- A camera head tilts by walking its motor's pinion round this gear, which stands still on the fork's trunnion.
- Pinion: stainless, module 0.5, 18 teeth, 20 degrees, 4 mm wide, from x = 16.2 to 20.2. The motor gives 0.1 N m, and the head needs 0.4 N m after about a fifth is lost. The motor's distance from the axis can follow the gear.
- Datum: head centre, x along the tilt axis.
- Trunnion end: 8 mm diameter up to x = 26.5, with a 2 mm key.
- Head bearing: bore 12, x = 21.5 to 26.5. Its inner ring must be carried by this part.
- Room for the toothed part: x = 15.5 to 20.5, radius 23.5. The head's rounded corners narrow it toward the outer wall, to radius 23.2 at x = 19.2 and 20.6 at x = 20.5.
- Dry, greased, slow; peak 0.48 N m. 60 needed yearly.

To get 0.4 N m from 0.1 N m with a fifth lost takes 5:1, so 18 × 5 = 90 teeth. At module 0.5 the tip radius is 23 mm, which just fits the room.

The teeth are 3 mm wide, from x = 16.2 to 19.2, clear of both walls. At peak they carry 0.48 / 0.0225 = 21 N, which is light for brass. Brass also turns and hobs easily and runs well against the stainless pinion.

The blank is turned in one piece with its hub. A collar of 14.4 mm diameter spaces the teeth from the bearing and touches only its inner ring. Beyond it the hub is 11.96 mm, a gap for retaining compound in the 12 mm bore. The 8.02 mm bore has a keyway right through, which leaves about 1 mm of hub over the key's slot.

The part in FreeCAD (millimetres):

```python
"""Tilt gear. Z runs outward along the tilt axis, the brief's x; z = 0 is the teeth's inner face, at x = 16.2."""

import math
import FreeCAD as App
import Part
from FreeCAD import Vector

MODULE = 0.5
TILT_TEETH = 90
TRUNNION_X = 26.5
KEYED_D = 8
HEAD_BEARING_X = 21.5
TILT_GEAR_X = 16.2


def polar(r, degrees):
    return r * math.cos(math.radians(degrees)), r * math.sin(math.radians(degrees))


def flank(teeth, module, backlash, r):
    """Half the angle that an involute tooth fills at the radius r, in radians."""
    involute = lambda angle: math.tan(angle) - angle
    base = module * teeth / 2 * math.cos(math.radians(20))
    return (math.pi / 2 - backlash / module) / teeth + involute(math.radians(20)) - involute(math.acos(min(base / r, 1)))


BACKLASH = 0.04  # off each tooth


def spur_outline(teeth):
    pitch_r = MODULE * teeth / 2
    root, tip = pitch_r - 1.25 * MODULE, pitch_r + MODULE
    middle = (root + tip) / 2

    def spot(r, side, tooth):
        return Vector(*polar(r, 360 * tooth / teeth + side * math.degrees(flank(teeth, MODULE, BACKLASH, r))), 0)

    edges = []
    for k in range(teeth):
        edges.append(Part.Arc(spot(root, -1, k), spot(middle, -1, k), spot(tip, -1, k)).toShape())
        edges.append(Part.Arc(spot(tip, -1, k), spot(tip, 0, k), spot(tip, 1, k)).toShape())
        edges.append(Part.Arc(spot(tip, 1, k), spot(middle, 1, k), spot(root, 1, k)).toShape())
        edges.append(Part.LineSegment(spot(root, 1, k), spot(root, -1, (k + 1) % teeth)).toShape())
    return Part.Face(Part.Wire(edges))


def tip_r(teeth):
    return MODULE * (teeth + 2) / 2


TILT_FACE_W = 3
TILT_KEY = 2
TILT_COLLAR_Z, TILT_GEAR_L, TILT_HUB_R = HEAD_BEARING_X - TILT_GEAR_X, TRUNNION_X - TILT_GEAR_X - 0.2, 5.98  # the hub is bonded into its bearing
TILT_BORE_R = KEYED_D / 2 + 0.01
TILT_KEYWAY = KEYED_D / 2 + 0.9
TIP_EDGE = 0.4
EDGE = 0.3

# Teeth, with their outer edge broken at 45 degrees
gear = spur_outline(TILT_TEETH).extrude(Vector(0, 0, TILT_FACE_W))
top_r = tip_r(TILT_TEETH) - TIP_EDGE
bevel = Part.makeCone(top_r + TILT_FACE_W, top_r, TILT_FACE_W)
bevel.rotate(Vector(0, 0, 0), Vector(0, 0, 1), 180 / TILT_TEETH)  # the seam lies in a gap between teeth
gear = gear.common(bevel)

# Collar and hub
collar = Part.makeCylinder(7.2, TILT_COLLAR_Z - TILT_FACE_W, Vector(0, 0, TILT_FACE_W))
hub = Part.makeCylinder(TILT_HUB_R, TILT_GEAR_L - EDGE - TILT_COLLAR_Z, Vector(0, 0, TILT_COLLAR_Z))
hub_end = Part.makeCone(TILT_HUB_R, 5.7, EDGE, Vector(0, 0, TILT_GEAR_L - EDGE))
gear = gear.multiFuse([collar, hub, hub_end]).removeSplitter()

# Bore, with both edges broken
bore = Part.makeCylinder(TILT_BORE_R, TILT_GEAR_L - 2 * EDGE, Vector(0, 0, EDGE))
bore = bore.multiFuse([
    Part.makeCone(TILT_BORE_R + EDGE, TILT_BORE_R, EDGE),
    Part.makeCone(TILT_BORE_R, TILT_BORE_R + EDGE, EDGE, Vector(0, 0, TILT_GEAR_L - EDGE)),
])
gear = gear.cut(bore)

# Keyway
gear = gear.cut(Part.makeBox(TILT_KEYWAY, TILT_KEY, TILT_GEAR_L, Vector(0, -TILT_KEY / 2, 0)))

result = gear.removeSplitter()
Part.show(result)
```
